- Closes the rear of a fan-cooled power module and lets its air out.
- Datum: case's left outer side and underside (x, z); depth forward from the case's rear edge.
- Case: 114 x 41 outside, 0.91 sheet all round. From z 27 up the side walls step in behind the cover's skirt, until their inner faces lie 1.86 from the outside.
- Connector: body 98 x 11, centre (57, 12.1), passes through and must not be touched.
- Floor: M3 screws come up through it at x 55 and 68, depth 7.4.
- Cover: tabs 10 wide lie on the panel's outer face at x 7.4 and 106.6, z 29.5 to 37, with M3 screws at z 34.2.
- A shelf key enters above the floor at x 44.5 to 47.5, up to z 2.5.
- Air: 4.3 l/s or more, up to 65 °C, to carry off 90 W at a 20 K rise. No 12 mm finger may pass.
- Yearly need: 20,000.

The connector takes the lower half, so the vents go above it: 47 square holes of 5 mm on a 6 mm pitch. They open 1,160 mm², and 4.3 l/s leaves at under 4 m/s. The 1 mm webs are just wider than the 0.91 mm galvanised sheet is thick, which suits a progressive die. The two upper rows lack their end holes, because the cover's tabs lie there.

The connector's opening is 99 x 12 mm, 0.5 mm clear all round. Flanges 8 mm deep along the top and both sides stiffen the panel and back the case's thin edges. A foot, 24 mm wide and 11 mm deep, lies on the floor over the two lower screws. All four screws get tapped collars 1 mm high, since the sheet alone holds fewer than two turns of M3. Beside the foot the lower edge is notched to z 3.4, which clears the key.

CAD program (FreeCAD, mm):

```python
"""Rear panel.

x and z are measured as in the brief. y runs rearwards from the case's front face,
so the case's rear edge is at y = 211.5 and a depth d lies at y = 211.5 - d.
"""

import FreeCAD as App
import Part
from FreeCAD import Vector


def about(middle, width):
    return middle - width / 2, middle + width / 2


WIDTH, HEIGHT, DEPTH = 114, 41, 211.5
MID = WIDTH / 2
T = 0.91  # 20 gauge steel, galvanised, bent at an inside radius of one thickness
CORNER_R = 0.6
RELIEF = 1.5
COVER_SCREW_Z = 34.2
M3 = 3
COLLAR_H = 1
KEY_X = (44, 48)
TAB_INSET = T + 0.1
REAR_Y, REAR_INSET, REAR_FLANGE = DEPTH - T, 2.2, 8
REAR_SIDE_Z, REAR_SIDE_RELIEF = (4.5, 25.5), 3.4  # side flanges lap the seams and back the walls
FOOT_X, FOOT_L, FOOT_RELIEF_Z = (49.5, 73.5), 11, 3.4
FOOT_SCREWS = [(x, REAR_Y - 6.5) for x in about(sum(FOOT_X) / 2, 13)]
TAB_W = 10
REAR_RELIEF = 2.4
TAB_X = about(MID, WIDTH - 2 * REAR_RELIEF - TAB_W)
VENT, VENT_PITCH, VENT_Z, VENT_COLUMNS, VENT_ROWS = 5, 6, 21.8, 17, 3
VENTS = [(MID + (i - VENT_COLUMNS // 2) * VENT_PITCH, VENT_Z + k * VENT_PITCH)
         for k in range(VENT_ROWS) for i in range(VENT_COLUMNS) if k == 0 or 0 < i < VENT_COLUMNS - 1]
BOARD_T = 1.6
STANDOFF_H = 5
BOARD_TOP = STANDOFF_H + BOARD_T
PLUG_W = 98
PLUG_H = 11
PLUG_PLAY = 0.5

# Edges of a block, each given by its direction from the block's centre
REAR_TOP = [(0, 1, 1)]
REAR_BOTTOM = [(0, 1, -1)]
REAR_SIDES = [(-1, 1, 0), (1, 1, 0)]
WINDOW_CORNERS = [(-1, 0, -1), (1, 0, -1), (1, 0, 1), (-1, 0, 1)]


def block(x, y, z, bends, radius):
    """A block between the given limits, rounded at the bends."""
    box = Part.makeBox(x[1] - x[0], y[1] - y[0], z[1] - z[0], Vector(x[0], y[0], z[0]))
    middles = [
        Vector(*[(a + b) / 2 + side * (b - a) / 2 for (a, b), side in zip((x, y, z), bend)])
        for bend in bends
    ]
    edges = [e for e in box.Edges
             if any(e.CenterOfMass.distanceToPoint(m) < 1e-4 for m in middles)]
    return box.makeFillet(radius, edges)


def cut_out(points, width, height):
    """Punched windows or notches with round corners, right through the piece."""
    return [block(about(x, width), (0, DEPTH), about(z, height), WINDOW_CORNERS, CORNER_R)
            for x, z in points]


def tapped_collars(panel, points, direction):
    collars = [Part.makeCylinder((M3 + T) / 2, T + COLLAR_H, p, direction) for p in points]
    holes = [Part.makeCylinder(M3 / 2, T + COLLAR_H, p, direction) for p in points]
    return panel.fuse(collars).cut(holes)


# The web and its top flange
web_x = (REAR_INSET, WIDTH - REAR_INSET)
flange_y = REAR_Y - REAR_FLANGE
web = block(web_x, (flange_y, REAR_Y), (T, HEIGHT - T), REAR_TOP, 2 * T).cut(
    block(web_x, (flange_y, REAR_Y - T), (T, HEIGHT - 2 * T), REAR_TOP, T)
)

# The foot, bent inwards
foot_y = REAR_Y - FOOT_L
foot = block(FOOT_X, (foot_y, REAR_Y), (T, FOOT_RELIEF_Z), REAR_BOTTOM, 2 * T).cut(
    block(FOOT_X, (foot_y, REAR_Y - T), (2 * T, FOOT_RELIEF_Z), REAR_BOTTOM, T)
)

# The side flanges, with the strip of web between them
sides = block(
    (TAB_INSET, WIDTH - TAB_INSET), (flange_y, REAR_Y), REAR_SIDE_Z, REAR_SIDES, 2 * T
).cut(
    block(
        (TAB_INSET + T, WIDTH - TAB_INSET - T), (flange_y, REAR_Y - T), REAR_SIDE_Z, REAR_SIDES, T
    )
)

side_relief_h = REAR_SIDE_Z[1] + RELIEF
foot_relief_x = (KEY_X[0], FOOT_X[1] + RELIEF)
panel = (
    web
    .cut(cut_out([(x, side_relief_h / 2) for x in (0, WIDTH)], 2 * REAR_SIDE_RELIEF, side_relief_h))
    .fuse(sides)
    .cut(cut_out([(sum(foot_relief_x) / 2, FOOT_RELIEF_Z / 2)],
                 foot_relief_x[1] - foot_relief_x[0], FOOT_RELIEF_Z))
    .fuse(foot)
    .removeSplitter()
    .cut(cut_out([(MID, BOARD_TOP + PLUG_H / 2)], PLUG_W + 2 * PLUG_PLAY, PLUG_H + 2 * PLUG_PLAY))
    .cut(cut_out(VENTS, VENT, VENT))
)

panel = tapped_collars(panel, [Vector(x, REAR_Y, COVER_SCREW_Z) for x in TAB_X], Vector(0, -1, 0))
panel = tapped_collars(panel, [Vector(x, y, T) for x, y in FOOT_SCREWS], Vector(0, 0, 1))

result = panel.removeSplitter()
Part.show(result)
```
